The far end plate of an indoor linear motor stage, 400 a year, stops the carriage and anchors its cover. From the bed (z 0), centreline (x 0) and base's end face, it sits at z 25 on ledges from x ±32.5 to ±57.5, 18 mm deep, with M8 threads for class 12.9 screws at x ±48, 9 mm in, between walls 132 mm apart and 49 mm high whose slots at z 7.5 stay open. Two buffers on M6 studs at x ±35, z 62.5 push outward with 5.6 kN together; the cover's clamp lies at z 80 on M4 screws at x ±23 and ±61, 9 mm in, and is drawn outward by M3 screws at x ±11, z 76.5; an M5 transit screw passes at x 0, z 67.5, and a 61 x 26 mm opening lies at z 48, with M6 at x ±35, z 37.5 and 62.5.

The buffers push 37.5 mm above the seat, and the M8 screws stand 9 mm from the edge over which the plate tips. Each screw sees 5,600 × 37.5 / 9 / 2 = 11.7 kN. Holding the push by friction at 0.15 takes 5,600 / 0.15 / 2 = 18.7 kN of preload each. The plate is therefore one solid piece, milled from aluminium 6061-T6 bar, 20 mm thick at the buffers' threads.

Counterbores 27 mm deep sink the M8 heads and leave 28 mm of metal under them. The foot is 120 mm wide, 6 mm clear of each wall; the upper part passes 1.5 mm over the walls, and the lower edge stands 0.5 mm off the bed. Downward, only the ledges bear.

A 3 mm flange covers the base's end, with both slots cut through it. Holes of 3.4 and 5.5 mm let the M3 and M5 screws pass freely. Inside corners of 5 and 7 mm radius suit a milling cutter. Those of the two slots are sharp, as a T-slot cutter leaves them when it is fed through the flange from the side: a 4 mm neck fits the 5.2 mm mouth, and a head 8 mm across and 4 mm thick fits the space behind it, 8.4 mm wide and 6.3 − 1.8 = 4.5 mm deep.

The part in CadQuery (millimetres):

```python
"""Far end plate. y counts inward from the flange's outer face, 3 mm outside the base's end face."""

import cadquery as cq

WIDTH = 140
CORE_DRILL = {3: 2.5, 4: 3.3, 5: 4.2, 6: 5.0, 8: 6.8}
PITCH = {3: 0.5, 4: 0.7, 5: 0.8, 6: 1.0, 8: 1.25}
CLEAR = {3: 3.4, 4: 4.5, 5: 5.5, 6: 6.6, 8: 9}
RUN_OUT = 3  # pitches of core hole beyond a blind thread
END_T, END_FLANGE = 20, 3
BASE_H = 49
EDGE = 0.8
GROOVE_Z, GROOVE_MOUTH, GROOVE_W, GROOVE_LIP, GROOVE_DEEP = 7.5, 5.2, 8.4, 1.8, 6.3
SEAT_Z = 25
RAIL_X = 48
BLOCK_H = 28
DECK_Z = SEAT_Z + BLOCK_H
DECK_T = 14.5
END_H, END_GAP = 80, 1.5
END_LIFT = 0.5  # the end plates stand clear of the bed, so that only the base's milled underside bears
STEM_W = 120
STEM_R = 7
FOOT_Y = 12
FOOT_SINK_D = 14
FOOT_SINK = 27
WINDOW_W, WINDOW_H, WINDOW_Z, WINDOW_R = 61, 26, 48, 5
PORT_X, PORT_ZS, PORT_MOUTH = 35, (37.5, 62.5), 7  # four M6 round the window; the upper two take the buffers
SLOT_XS = (-61, -23, 23, 61)
SLOT_Y = 12
SLOT_TAP = 9
JACK_XS = (-11, 11)
JACK_Z = 76.5
FAR_HOLES = [(CLEAR[3], [(x, JACK_Z) for x in JACK_XS]), (CLEAR[5], [(0, DECK_Z + DECK_T)])]


def tap(body, places, size, depth):
    return (
        body.pushPoints(places)
        .hole(size, depth)
        .pushPoints(places)
        .hole(CORE_DRILL[size], depth + RUN_OUT * PITCH[size])
    )


def groove_outline(side):
    """The side groove, from its lower lip round to its upper lip."""
    x = WIDTH / 2
    lower = [(x, GROOVE_MOUTH), (x - GROOVE_LIP, GROOVE_MOUTH), (x - GROOVE_LIP, GROOVE_W), (x - GROOVE_DEEP, GROOVE_W)]
    return [(side * u, GROOVE_Z - w / 2) for u, w in lower] + [(side * u, GROOVE_Z + w / 2) for u, w in reversed(lower)]


def make_stem():
    """The thick part of an end plate, which stands between and over the base's walls."""
    depth = END_T - END_FLANGE
    shoulder_z = BASE_H + END_GAP
    shoulders = cq.Workplane("XY", origin=(0, END_FLANGE, shoulder_z)).box(
        WIDTH, depth, END_H - shoulder_z, centered=(True, False, False)
    )
    return (
        cq.Workplane("XY", origin=(0, END_FLANGE, SEAT_Z))
        .box(STEM_W, depth, END_H - SEAT_Z, centered=(True, False, False))
        .union(shoulders)
        .edges("|Y")
        .edges("not (<X or >X or <Z)")
        .fillet(STEM_R)
    )


def make_end_plate():
    plate = (
        cq.Workplane("XY", origin=(0, 0, END_LIFT))
        .box(WIDTH, END_FLANGE, END_H - END_LIFT, centered=(True, False, False))
        .faces("<Y")
        .edges()
        .chamfer(EDGE)
        .union(make_stem())
    )
    window = (
        cq.Workplane("XZ", origin=(0, 0, WINDOW_Z))
        .rect(WINDOW_W, WINDOW_H)
        .extrude(-END_T)
        .edges("|Y")
        .fillet(WINDOW_R)
    )
    plate = plate.cut(window)
    for side in (-1, 1):
        plate = plate.cut(cq.Workplane("XZ").polyline(groove_outline(side)).close().extrude(-END_T))
    plate = (
        plate.copyWorkplane(cq.Workplane("XZ"))
        .pushPoints([(x, z) for x in (-PORT_X, PORT_X) for z in PORT_ZS])
        .cskHole(6, PORT_MOUTH, 90)
        .copyWorkplane(cq.Workplane("XY", origin=(0, 0, END_H)))
        .pushPoints([(-RAIL_X, FOOT_Y), (RAIL_X, FOOT_Y)])
        .cboreHole(CLEAR[8], FOOT_SINK_D, FOOT_SINK)
    )
    return tap(plate, [(x, SLOT_Y) for x in SLOT_XS], 4, SLOT_TAP)


plate = make_end_plate().copyWorkplane(cq.Workplane("XZ"))
for d, points in FAR_HOLES:
    plate = plate.pushPoints(points).hole(d, END_T)

result = plate
```
